- Holds a 14 kg battery up against the underside of a patrol robot's floor, and meets the ground first if the robot bottoms out.
- Battery: 190 wide, 450 long, 92 mm high. A foam pad under it is 2 mm thick when pressed.
- Four M6 studs hang from the floor, 70 mm either side of the battery's middle and 243 mm ahead of and behind it. They reach 12 mm below the floor.
- A floor sensor mounts on each end, facing outward, by two M4 studs 60 mm apart and 80 mm below the floor's underside.
- Room: 200 mm between drain hoses, 510 mm between cross members, and 115 mm down from the floor.
- Load: three times the battery's weight, 412 N, on bumps.
- Road spray and grit.
- 12 a year.

I fold a pan from 3 mm aluminium sheet, laser cut, because it needs no tool and doubles as a skid. Lengthwise it is a hat: the floor of the pan, two upright ends and two ears 24 mm long that take the studs. The inside leaves 0.5 mm round the battery, and the whole ends 97 mm below the floor.

The long sides turn up in lips 20 mm high. They keep the battery from shifting, and they carry it: a flat strip would sag about 17 mm under 412 N over its 451 mm span, and with the lips it sags 0.6 mm at 34 MPa.

The lips stop 10 mm short of each end, so bends never meet in a corner and water runs out there. The upright ends are flat faces for the sensors, with 4 mm holes for pressed studs, drilled to size.

CAD program (build123d, mm):

```python
"""Battery clamp. A skid pan that presses the battery against the floor; its lips hold the sides.

z = 0 is the clamp's own underside, 97 below the floor's. FLOOR_Z, BATTERY_Z, CLAMP_Z and FLOOR_SENSOR_Z are heights over the ground.
"""

from build123d import *

X, Y, Z = Vector(1, 0, 0), Vector(0, 1, 0), Vector(0, 0, 1)
SIDES = (1, -1)
CUT = Mode.SUBTRACT
CLEAR = {3: 3.4, 4: 4.5, 5: 5.5, 6: 6.6, 8: 9, 10: 11}  # ISO 273 clearance holes
THICK_FOAM = 3
SQUEEZED = 2 / 3


def corners(a, b):
    return [(s * a, e * b) for e in (-1, 1) for s in SIDES]


FLOOR_Z = 196
BATTERY = (190, 450, 92)
BATTERY_Z = FLOOR_Z - BATTERY[2]
CLAMP_T, CLAMP_PLAY, CLAMP_LIP, CLAMP_EAR, CLAMP_STUDS = 3, 0.5, 20, 24, corners(70, 243)
CLAMP_Z, CLAMP_END = BATTERY_Z - SQUEEZED * THICK_FOAM - CLAMP_T, BATTERY[1] / 2 + CLAMP_PLAY + CLAMP_T
FLOOR_SENSOR_Z = 116
FLOOR_SENSOR_EARS = 30
FLOOR_SENSOR_STUDS = [(s * FLOOR_SENSOR_EARS, FLOOR_SENSOR_Z) for s in SIDES]


def facing(point, way=Z, x=None):
    """The place at point whose z points along way."""
    return Location(Plane(origin=tuple(point), z_dir=way, x_dir=x or (Y if abs(Vector(way).X) > 0.9 else X)))


def pegs(points, way, d, length, mode=Mode.ADD):
    with Locations(*[facing(p, way) for p in points]):
        Cylinder(d / 2, length, align=(Align.CENTER, Align.CENTER, Align.MIN), mode=mode)


def holes(points, way, d, depth):
    pegs(points, way, d, depth, CUT)


def level(points, z):
    return [(x, y, z) for x, y in points]


def prism(sketch, axis, start, end, mode=Mode.ADD):
    """Extrudes along an axis; the sketch's u and v are the two other axes in alphabetical order."""
    plane = {"x": Plane.YZ.offset(start), "y": Plane.XZ.offset(-start), "z": Plane.XY.offset(start)}[axis]
    extrude(plane * sketch, amount=end - start, dir={"x": X, "y": Y, "z": Z}[axis], mode=mode)


def bent(path, t, r):
    """The section of a strip that lies on the left of path; r is the inner radius of its bends."""
    points = [Vector(p) for p in path]
    normals = [Z.cross((b - a).normalized()) for a, b in zip(points, points[1:])]
    other = [p + (m + n) * (t / (1 + m.dot(n))) for p, m, n in zip(points, normals[:1] + normals, normals + normals[-1:])]
    lefts = [m.cross(n).Z > 0 for m, n in zip(normals, normals[1:])]
    with BuildSketch() as section:
        with BuildLine():
            FilletPolyline(*points, radius=[r + t if left else r for left in lefts])
            FilletPolyline(*other, radius=[r if left else r + t for left in lefts])
            Line(points[0], other[0])
            Line(points[-1], other[-1])
        make_face()
    return section.sketch


half, side, high = BATTERY[0] / 2 - CLAMP_T - 2, BATTERY[0] / 2 + CLAMP_PLAY + CLAMP_T, FLOOR_Z - CLAMP_Z
hat = [(CLAMP_END, 0), (CLAMP_END, high - CLAMP_T), (CLAMP_END + CLAMP_EAR, high - CLAMP_T)]
with BuildPart() as clamp:
    prism(bent([*[(-y, z) for y, z in reversed(hat)], *hat], CLAMP_T, CLAMP_T), "x", -half, half)
    prism(bent([(-side, CLAMP_LIP), (-side, 0), (side, 0), (side, CLAMP_LIP)], CLAMP_T, CLAMP_T), "y", 10 - CLAMP_END, CLAMP_END - 10)
    holes(level(CLAMP_STUDS, high), -Z, CLEAR[6], CLAMP_T)
    holes([(x, -CLAMP_END, z - CLAMP_Z) for x, z in FLOOR_SENSOR_STUDS], Y, 4, 2 * CLAMP_END)

result = clamp.part
```
